This pin stops a dumbbell's weight selector from turning while it is off its tray. 120,000 a year.

Datum: shaft axis, y up; z outward from the housing's hand-side face. Positions are with the pin withdrawn.

- Index disc: steel, z 27.7 to 29.7, with 6.6 mm holes 35 from the axis. The pin enters one by moving 3.5 outward, and must clear the disc when withdrawn.
- Housing: 6.4 mm bore ending at z 26.7; behind it a chamber 11.4 wide, 24.8 to 41.2 below the axis.
- Spring: 6.5 outside, pushes outward at z 16, 35 below the axis.
- A button rising 3.5 drives the pin back by a 45° ramp that starts at z 16, 41 below the axis. Above the ramp, the button's face is at z 22 and the pin's body must stay behind it when locked. The nose passes through the button by a slot 6.4 mm wide, 28.5 to 44 below the axis; when the button drops, the slot's upper end comes to rest on the nose.
- Load: 10 N m on the disc, so 286 N across the nose.

286 N across a 6 mm nose is within reach of plastic, so I mould the pin in acetal, which also slides well on the ramp. With draft the nose is 5.8 mm at its tip. Shear is 286 / 26 = 11 MPa. Bending, with 2 mm from the housing's bore to the disc's middle, is 286 × 2 / 19 = 30 MPa, against about 65 MPa for acetal.

Withdrawn, the tip stands at z 26.4, 1.3 mm short of the disc. Locked, it reaches 29.9, right through it, and a 0.5 mm chamfer helps it find the hole.

The body is 11 mm wide and 16 mm high, which keeps it from turning in the chamber. Its lower front edge is the 45° ramp, and its front at z 18.3 stays 0.2 mm behind the button when locked. A pocket from the back takes the spring down to z 16. A 2.4 mm hole cores the root of the nose and ends inside the housing's bore, so the loaded section is solid.

The part in CadQuery (millimetres):

```python
"""Lock pin. Drawn withdrawn; its spring drives the nose into the index disc."""

from math import radians, tan
import cadquery as cq

PLAY = 0.2
DRAFT = 1
LEAST_DRAFT = 0.6
THRUST_Z = 27
LOCK_R, PIN_D, PIN_BACK, LOCK_W, LOCK_TOP, LOCK_LOW = 35, 6, 7, 11, 25, 41
GUIDE_Z = 24
BUTTON_T = 8
BUTTON_STROKE = 3.5
RAMP = 45
PIN_STROKE = BUTTON_STROKE * tan(radians(RAMP))
PIN_TIP = THRUST_Z - 0.6  # withdrawn
RAMP_Z = GUIDE_Z - BUTTON_T  # the ramp's foot, and the spring's seat in the pin


def band(width, low, high, z0, z1):
    """A block centred on x, between two heights, narrowing from z0 to z1."""
    return (
        cq.Workplane("XY", origin=(0, (low + high) / 2, z0))
        .rect(width, high - low)
        .extrude(z1 - z0, taper=LEAST_DRAFT)
    )


def turned(*points):
    """A round solid on the pin's axis, from its outline: (radius, z) for each corner."""
    return (
        cq.Workplane("XZ", origin=(0, -LOCK_R, 0))
        .polyline(points)
        .close()
        .revolve(360, (0, 0, 0), (0, 1, 0))
    )


def ramp(rise):
    """Room inboard of the lock's ramp, which climbs by rise from the foot of the chamber."""
    top = -LOCK_LOW + rise / tan(radians(RAMP))
    return (
        cq.Workplane("ZY")
        .polyline([(0, -LOCK_LOW), (RAMP_Z, -LOCK_LOW), (RAMP_Z + rise, top), (RAMP_Z + rise, 0), (0, 0)])
        .close()
        .extrude(LOCK_W, both=True)
    )


front = RAMP_Z + BUTTON_T - 2 - PIN_STROKE - PLAY

slope = tan(radians(LEAST_DRAFT))
tip_r = PIN_D / 2 - (PIN_TIP - RAMP_Z) * slope
nose = turned(
    (0, RAMP_Z),
    (PIN_D / 2, RAMP_Z),
    (tip_r + 0.5 * slope, PIN_TIP - 0.5),
    (tip_r - 0.5, PIN_TIP),
    (0, PIN_TIP),
)
pocket = band(LOCK_W - 3.2, -LOCK_R - 3.9, -LOCK_TOP - 2, PIN_BACK, RAMP_Z)
bore = turned(
    (0, RAMP_Z),
    (1.2, RAMP_Z),
    (1.2 - 7 * tan(radians(DRAFT)), RAMP_Z + 7),
    (0, RAMP_Z + 7),
)

result = (
    band(LOCK_W, -LOCK_LOW, -LOCK_TOP, PIN_BACK, front)
    .intersect(ramp(front - RAMP_Z))
    .union(nose)
    .cut(pocket)
    .cut(bore)
)
```
